A small tracked rig widens its track by sliding each track frame sideways on two square arms. Design the guide that holds one arm in the chassis. Measured from the chassis centre plane, the two chassis side plates lie between 127 and 140 mm on either side, and their openings will be cut to suit the guide. The arm is a 76.2 mm square tube. Drawn in, it reaches from 195 mm on its own side to 183 mm on the other; moved out by 190 mm, its inner end is at 7 mm. Track frames come within 195 mm of the centre plane on both sides. In the outer position the track pushes up on the arm with up to 9 kN at 465 mm. The slide is greased and works in mud. We need 48 a year.

The guide needs a square bore a little over 76.2 mm, and length to hold the arm when it is out. Stock tube of 88.9 mm with a 5.9 mm wall has a bore of 77.1, so the arm has 0.45 mm a side for grease, on nominal sizes. The mill's tolerances can use that up: 1% off the outside and 0.5 mm more on each wall leave a bore of 88.0 − 12.8 = 75.2 mm, and the tube's own weld seam stands up inside. So the tube must be ordered with its inside seam removed, and each sleeve must let its own arm slide freely, before and after it is welded in; one that binds is changed or ground out. S355 tube welds straight into both side plates, and the work is a saw cut and that trial.

I make it 376 mm long, 188 to each side, which leaves 7 mm to the track frames when they are in. The arm then keeps 181 mm of engagement when it is out. The mouth carries 9 × (465 − 7) / 181 = 23 kN. Ending the tube flush with the plates would cut the engagement to 133 mm and raise that to 31 kN. The tube stands 48 mm out of the plate, so it bends with 1.1 kN m, about 22 MPa.

The model, in build123d:

```python
"""Sleeve."""

from build123d import *

BEAM_WALL = 5.9
SLEEVE = 88.9
SLEEVE_LENGTH = 376
CUT = Mode.SUBTRACT


def square_tube(width, height, wall, length, z=0):
    with BuildSketch(mode=Mode.PRIVATE) as section:
        RectangleRounded(width, height, 1.5 * wall)
        RectangleRounded(width - 2 * wall, height - 2 * wall, 0.5 * wall, mode=CUT)
    extrude(Pos(0, 0, z) * section.sketch, length)


with BuildPart() as sleeve:
    square_tube(SLEEVE, SLEEVE, BEAM_WALL, SLEEVE_LENGTH, -SLEEVE_LENGTH / 2)

result = sleeve.part
```
